If a robot's base axis overruns its limit, a pin on the turning side pushes a steel dog along a curved groove. One buffer on each side of the dog must stop it.

Measured from the axis, from the dog's middle and from the groove's floor:

- The groove spans radii 69 to 91 mm and is 21 mm deep. The steel rim of the axis's gear stands in it out to radius 71 mm, over the whole depth. The groove ends in an 11 mm radius centred at radius 80 mm, 92° from the dog's middle.
- The dog's flank is a radial plane at 18°.
- A steel ring covers the groove out to radius 76 mm, 21 mm above the floor. Further out it is open above.
- The pin sweeps past 22.5 mm above the floor.
- An overrun at full speed and load brings 143 J.
- Grease may be present. 80 pieces a year.

Energy sets the volume, so the buffer fills the groove's length from the dog's flank at 18° to the round end at 92°. At 16 mm wide and 20 mm high it holds about 36 cm³, and 143 J comes to 4 J/cm³. Polyurethane of 90 Shore A should take that; the crush is to be tested.

Rubber hardly changes volume, so it needs somewhere to go. The buffer lies against the groove's outer wall, with its outside at radius 90.7 mm. That leaves 3.7 mm free on the inside, up to the gear's rim, and open space above its outer part. Its top stays 2.5 mm below the passing pin.

The shape is the same through its whole height, so it is cut from 20 mm sheet and needs no mould. It has no hand: turned over, the same piece fits the dog's other side.

CAD program (CadQuery, mm):

```python
"""J1 buffer. It lies against the groove's outer wall, from the dog's flank to the groove's end, and has room to bulge inward and upward."""

from math import cos, radians, sin
import cadquery as cq


def polar(radius, angle, centre=(0, 0)):
    return centre[0] + radius * cos(radians(angle)), centre[1] + radius * sin(radians(angle))


J1_GROOVE_ARC = 92
J1_DOG_RADII = (71.3, 90.7)
J1_DOG_ARC = 18
J1_BUFFER = (16, 20)

(width, height), outer = J1_BUFFER, J1_DOG_RADII[1]
inner = outer - width
middle = (J1_DOG_ARC + J1_GROOVE_ARC) / 2
end_centre = polar(outer - width / 2, J1_GROOVE_ARC)

result = (
    cq.Workplane("XY")
    .moveTo(*polar(outer, J1_DOG_ARC))
    .threePointArc(polar(outer, middle), polar(outer, J1_GROOVE_ARC))
    .threePointArc(polar(width / 2, J1_GROOVE_ARC + 90, end_centre), polar(inner, J1_GROOVE_ARC))
    .threePointArc(polar(inner, middle), polar(inner, J1_DOG_ARC))
    .close()
    .extrude(height)
)
```
